The last piece of a robot arm offers tools an ISO 9409-1-50-4-M6 face (datum z = 0): 63 mm across, four M6 threads on a 50 mm circle, a 31.5 mm recess and a 6 mm pin hole at 0°. At its other end it takes the wrist's flange, 70.9 mm across and 5 mm thick, seated at z = 29.15, with ten M3 bolts at 30° steps and a 2 mm dowel at 180° on a 62 mm circle, and an M2.5 radial lock screw opposite the dowel, at half the flange's thickness. Between them it houses a round circuit board, 50.4 mm across, on three M2.5 screws whose places are free, with soldered pins underneath, and an M8 × 0.5 panel connector at 0° in its side; it carries 5 kg and up to 28 Nm amid dust and splashes, 2,500 a year.

Round outside and inside, it is turned from 6061-T6 bar, then drilled from both faces and the side, tumbled and anodised. It widens from 63 mm at the tool face to 75 mm, which gives the wrist's flange a rim to sit in.

The tool's threads must not open into the electronics. They are drilled 12.5 mm deep, and the metal above them ends at 14.5 mm at the lowest. A 3 mm web closes the middle.

The board rests at 16 mm on three lugs, 1.5 mm high, so its soldered pins don't touch metal. The lugs stand at 20°, 145° and 255°, where their screw holes keep over 1 mm of wall to the M6 threads. The room is 52 mm wide.

The connector sits 22.5 mm up, above the board, in the thick side wall, on a milled flat that gives its O-ring a seat.

CAD program (build123d, mm):

```python
"""Tool flange."""

import math
from collections import namedtuple
from build123d import *

TOOL_FACE = 82.3
LEAD = 0.4  # lead-in chamfer
PITCH = {2: 0.4, 2.5: 0.45, 3: 0.5, 4: 0.7, 5: 0.8, 6: 1}
CLEAR = {2: 2.2, 2.5: 2.7, 3: 3.4, 4: 4.5, 5: 5.5, 6: 6.6}
PORT_ANGLES = [side * a for side in (1, -1) for a in range(30, 180, 30)]  # five bolts on each side of the dowel
RING_SEAT = 2.5
POST = 16
SPACERS = (8, 12, 8)  # from the encoder plate up to board, cable guide and lid
PLATE_T, BOARD_T, GUIDE_T = 1.5, 1.6, 1.5
PIN_HEAD = 3.5
PIN_FLOAT = 0.5
SPRING_POCKET = 8
SPRING_FITTED = 10
STAR_T = 1.5
STAR_GAP = 0.7
LINING_T = 0.5
THRUST_T = 0.8
WASHER_T = 1.2
KEYHOLE_PLAY = 0.5  # round a port bolt's washer, on the diameter
HEAD = (12, 16, 3)
HEAD_GAP = 0.5
DISC_T = 0.6
MAGNET_T = 2
NECK = 7
NECK_GRIP = 3
SOCKETS = {"J1": (22.5, 11), "J2": (22.5, -11), "J3": (7, 21), "J4": (20.5, 0), "J5": (0, -21), "J6": (-23, 9), "J7": (-19, -13), "J8": (-3, 21)}
JOINT_SIZES = dict(  # large, small
    name=("Large", "Small"),
    radius=(58, 37.5), wall=(2.5, 2), step=(135.85, 94.65),  # step: from the port's axis to the next joint's axis
    lip=(69, 46.5), seam=(6.5, 6.5), crotch=(1.5, 3), flank=(22, 14),
    rim=(38, 25), slant=(21, 23), lid_top=(64, 53.5), lid_radius=(55.5, 36.3), lid_round=(13, 11), lid_wall=(2, 1.8),
    recess=(55.5, 35.5), flange_t=(6, 5), screw=(4, 3), bolt_circle=(50, 31), bolt_long=(12, 10), dowel=(3, 2),
    bolt_washer=(0.8, 0.5), bolt_washer_d=(8, 6), alignment=(3, 2.5), window=(28, 15), port_deep=(38, 20), boss_draft=(0.75, 1.5),
    ring_stretch=(0.8, 0.55),  # of the flat ring on its seat, on the radius
    # strain wave units of size 25 and 14, with their crossed roller bearings
    gear=(55, 35), gear_pitch=(31.5, 17.5), spline_r=(42.5, 25), spline_t=(8, 6), race_bore=(33.5, 19), race_t=(20.7, 15.1), brim_t=(3.3, 2.4),
    outer_circle=(51, 32), outer_count=(12, 8), outer_long=(35, 25), inner_circle=(38.5, 22), inner_count=(16, 12), inner_long=(20, 16),
    wave_bore=(17.5, 10), wave_t=(9, 5), wave_circle=(20.5, 11.6), wave_screw=(3, 2), wave_long=(8, 6),
    # shafts, bearings and seal as radius and width
    tube=(12.5, 6), tube_bore=(11, 5), grommet_bore=(9.5, 4.4), shaft=(15, 8.5), front_bearing=(16, 9), rear_bearing=(21, 13), bearing_t=(7, 5), ring_t=(1.9, 1.45),
    seal=(18.5, 11.5), seal_t=(4, 3), plate_t=(5, 3), shelf_t=(5, 5), preload_strip=(0.4, 0.25), preload_wide=(1.5, 1.2), retainer_t=(1.5, 1.2),
    # motor and brake
    stator=(42.5, 25), air_gap=(26, 15), stack_t=(23, 14), turns=(6, 3), hub=(19, 11),
    pin_circle=(47.5, 29), pin_angle=(150, 135), pin_d=(6, 5), pin_shank=(22, 14), code_disc=(32, 19), cable_hole=(13, 9),
    spokes=(2, 4), star_ring=(26.5, 15.5), spoke_root=(16, 5.5), spoke_tip=(5.4, 5), spoke_nose=(2.8, 1.4), spoke_blend=(20, 5),
    # The wave washer presses the star between two linings (friction 0.35). It slips at 1.5 and 0.26 Nm: 155 and 26 Nm at the joint,
    # 195 and 33 with the gear's losses. The gears bear 284 and 54 for a moment.
    clutch_force=(100, 30), waves=(4, 3), washer_strip=(0.5, 0.3), washer_wide=(3, 2.3), washer_free=(2.45, 2.65),
    post_circle=(50, 30), post_angle=(60, 54), guide_r=(26, 16), supply=(2.8, 2), motor_bundle=(4.2, 2.6), socket_spread=(1.7, 1),
    # a tab of the encoder plate walls the side port's wires off from the brake; their plugs pass it and the board's notch
    guard_wide=(26, 15), guard_long=(25, 15), port_notch=(13, 9),
    # the gears' limits; at 80% efficiency the motors give 113 and 20 Nm, 226 and 48 at peak
    rated=(108, 11), peak=(150, 28),
)


class Size:
    """One column of JOINT_SIZES, and the levels along the axis that follow from it."""

    def __init__(self, column):
        vars(self).update({key: pair[column] for key, pair in JOINT_SIZES.items()})
        self.seat = self.lip - self.flange_t  # floor of the port's recess
        self.face = self.seat - self.step  # outer face of the output flange
        self.spline = self.face + self.flange_t
        self.end = self.spline + self.seam - RING_SEAT  # output end of the housing
        self.nose = self.spline + 2  # front end of the motor shaft
        self.race = self.spline + self.spline_t
        self.brim = self.race + self.race_t
        self.plate = self.brim + self.brim_t
        self.shelf = self.plate + self.plate_t
        self.floor = self.shelf + self.shelf_t
        self.rear = self.shelf - self.seal_t - 0.5 - self.retainer_t - self.bearing_t
        self.stack = self.shelf + 1.5 + self.turns
        self.deck = self.stack + self.stack_t + self.turns - 3  # top of the stator's seat
        self.star = self.deck + PIN_FLOAT + PIN_HEAD + STAR_GAP
        self.thrust = self.star + STAR_T + LINING_T
        self.clip = self.thrust + THRUST_T + WASHER_T
        self.spring = self.deck + PIN_FLOAT - self.pin_shank + SPRING_POCKET - SPRING_FITTED
        self.encoders = self.deck + POST
        self.disc = self.encoders - HEAD[2] - HEAD_GAP - DISC_T
        self.board = self.encoders + PLATE_T + SPACERS[0]
        self.guide = self.board + BOARD_T + SPACERS[1]
        self.lid_seat = self.guide + GUIDE_T + SPACERS[2]
        self.tube_top = self.encoders + PLATE_T + HEAD[2] + HEAD_GAP + MAGNET_T
        self.board_r = self.post_circle + 4
        self.keyhole = self.bolt_washer_d + KEYHOLE_PLAY
        self.star_r = self.post_circle - 4.1
        self.guard = self.post_circle - 3  # its face toward the brake star
        self.clamp = self.guide + GUIDE_T + NECK - NECK_GRIP / 2
        self.bow_r = self.post_circle + 1.5
        self.sockets = {ref: (x * self.socket_spread, y * self.socket_spread) for ref, (x, y) in SOCKETS.items()}
        self.post_angles = (self.post_angle, 180, -self.post_angle)
        self.port = Plane((self.seat, 0, 0), x_dir=(0, 0, -1), z_dir=(1, 0, 0))
        self.rim_plane = Plane(Pos(0, 0, self.rim) * Rot(0, -self.slant, 0))


SMALL = Size(1)
ISO_R, ISO_CIRCLE, ISO_RECESS, ISO_DEEP, ISO_HIGH = 31.5, 25, 15.75, 6.2, 6.5
TOOL_SEAT = TOOL_FACE + SMALL.face
TOOL_LEDGE, TOOL_ROOM, TOOL_RELIEF = 16, 26, (-19.5, 5)
LUG_ANGLES, LUG_CIRCLE, LUG_WIDE, LUG_HIGH, LUG_CUTTER = (20, 145, 255), 21.5, 5.5, 1.5, 6  # the tool board lies on three lugs beside the tool threads, and has no copper there
SOCKET_FACE, SOCKET_HIGH, SOCKET_FLAT = 36, 22.5, 12
TOOL_LINE, TOOL_LINE_DEEP, ISO_SINK = 0.5, 0.2, 6.8  # the fine line round the flange, and the chamfer of the tool face's holes
BELOW = (Align.CENTER, Align.CENTER, Align.MAX)
ABOVE = (Align.CENTER, Align.CENTER, Align.MIN)
Holes = namedtuple("Holes", "plane points d depth tap tap_depth ream sink", defaults=(0, 0, False, 0))


def polar(r, angle, *z):
    return (r * math.cos(math.radians(angle)), r * math.sin(math.radians(angle)), *z)


def circle_of(r, count):
    return [polar(r, 360 * (k + 0.5) / count) for k in range(count)]


def level(z, down=False):
    return Plane((0, 0, z), x_dir=(1, 0, 0), z_dir=(0, 0, -1 if down else 1))


def radial(r, angle, z):
    return Plane(polar(r, angle, z), x_dir=(0, 0, 1), z_dir=polar(1, angle, 0))


def half_section(*corners, plane=Plane.XY):
    """The sketch of a round piece: corners (radius, z) or (radius, z, chamfer) about the plane's z."""
    points = []
    for k, corner in enumerate(corners):
        here = Vector(corner[:2])
        neighbours = (corners[k - 1], corners[(k + 1) % len(corners)])
        points += [here + (Vector(n[:2]) - here).normalized() * corner[2] for n in neighbours] if corner[2:] else [here]
    return plane * Face(Wire.make_polygon([(p.X, 0, p.Y) for p in points]))


def band(inner, outer, low, high):
    return half_section((inner, low), (outer, low), (outer, high), (inner, high))


def tapped(plane, points, size, deep, drilled=None, pitch=None, sink=0):
    pitch = pitch or PITCH[size]
    return Holes(plane, points, size - pitch, drilled or deep + 3.5 * pitch, size, deep, sink=sink)


def drill(groups):
    """Cuts each group of holes into the part that is being built."""
    for h in groups.values():
        with Locations(h.plane), Locations(*h.points):
            Cylinder(h.d / 2, h.depth, align=BELOW, mode=Mode.SUBTRACT)
            if h.tap:
                Cylinder(h.tap / 2, h.tap_depth, align=BELOW, mode=Mode.SUBTRACT)
            if h.sink:
                Cone(h.d / 2, h.sink / 2, (h.sink - h.d) / 2, align=BELOW, mode=Mode.SUBTRACT)


def bolt_points(j):
    return [polar(j.bolt_circle, a) for a in PORT_ANGLES]


def at_alignment(j):
    return radial(j.radius, 180, j.flange_t / 2).location


def port_holes(j, plane):
    """What takes an output flange: ten threads, a clocking dowel, and the hole for the screw that locks the bayonet."""
    return {"port bolts": tapped(plane, bolt_points(j), j.screw, j.bolt_long - j.flange_t + 2 * PITCH[j.screw]),
            "clocking dowel": Holes(plane, [(j.bolt_circle, 0)], j.dowel, j.dowel + 2, ream=True),
            "alignment screw": Holes(Plane(plane.location * at_alignment(j)), [(0, 0)], CLEAR[j.alignment], 3)}


TOOL_PORT = Plane((0, 0, TOOL_SEAT), x_dir=(-1, 0, 0))
TOOL_SOCKET = radial(SOCKET_FACE, 0, SOCKET_HIGH)
TOOL_BOARD_SCREWS = [polar(LUG_CIRCLE, angle) for angle in LUG_ANGLES]


def lug_cuts():
    """Radius, start and end of each arc along which the ledge is lowered between the lugs."""
    stop = lambda r: math.degrees(math.asin((LUG_WIDE + LUG_CUTTER) / 2 / r))
    return [(r, start + stop(r), end - stop(r)) for start, end in zip(LUG_ANGLES, (*LUG_ANGLES[1:], LUG_ANGLES[0] + 360)) for r in (TOOL_ROOM - LUG_CUTTER, TOOL_ROOM - LUG_CUTTER / 2 - 0.2)]


def tool_flange_holes():
    face = level(0, down=True)
    return {**port_holes(SMALL, TOOL_PORT), "board screws": tapped(level(TOOL_LEDGE), TOOL_BOARD_SCREWS, 2.5, 5.5),
            "tool threads": tapped(face, circle_of(ISO_CIRCLE, 4), 6, 10, 12.5, sink=ISO_SINK), "tool dowel": Holes(face, [(ISO_CIRCLE, 0)], 6, 7, ream=True, sink=ISO_SINK),
            "counterbore under the leads": Holes(level(TOOL_LEDGE), [TOOL_RELIEF], 10, 2.5),
            "socket thread": tapped(TOOL_SOCKET, [(0, 0)], 8, 9, SOCKET_FACE - TOOL_ROOM + 1, 0.5)}


def tool_flange_blank():
    j, top = SMALL, TOOL_SEAT + SMALL.flange_t
    with BuildPart() as blank:
        revolve(half_section((0, ISO_DEEP), (ISO_RECESS, ISO_DEEP), (ISO_RECESS, 0, LEAD), (ISO_R, 0, 0.8), (ISO_R, ISO_HIGH), (j.radius, ISO_HIGH, 4), (j.radius, top, 0.3), (j.recess, top, LEAD),
                             (j.recess, TOOL_SEAT), (TOOL_ROOM, TOOL_SEAT, LEAD), (TOOL_ROOM, TOOL_LEDGE), (TOOL_ROOM - 8, TOOL_LEDGE), (TOOL_ROOM - 8, ISO_DEEP + 3), (0, ISO_DEEP + 3)), Axis.Z)
        revolve(band(j.radius - TOOL_LINE_DEEP, j.radius + 1, TOOL_SEAT, TOOL_SEAT + TOOL_LINE), Axis.Z, mode=Mode.SUBTRACT)
    return blank.part


with BuildPart() as flange:
    add(tool_flange_blank())
    with BuildSketch(level(TOOL_LEDGE)):
        for r, start, end in lug_cuts():
            SlotArc(Edge.make_circle(r, start_angle=start, end_angle=end), LUG_CUTTER)
    extrude(amount=-LUG_HIGH, mode=Mode.SUBTRACT)
    with Locations(TOOL_SOCKET):
        Box(SOCKET_FLAT, 30, 3, align=ABOVE, mode=Mode.SUBTRACT)
    drill(tool_flange_holes())

result = flange.part
```
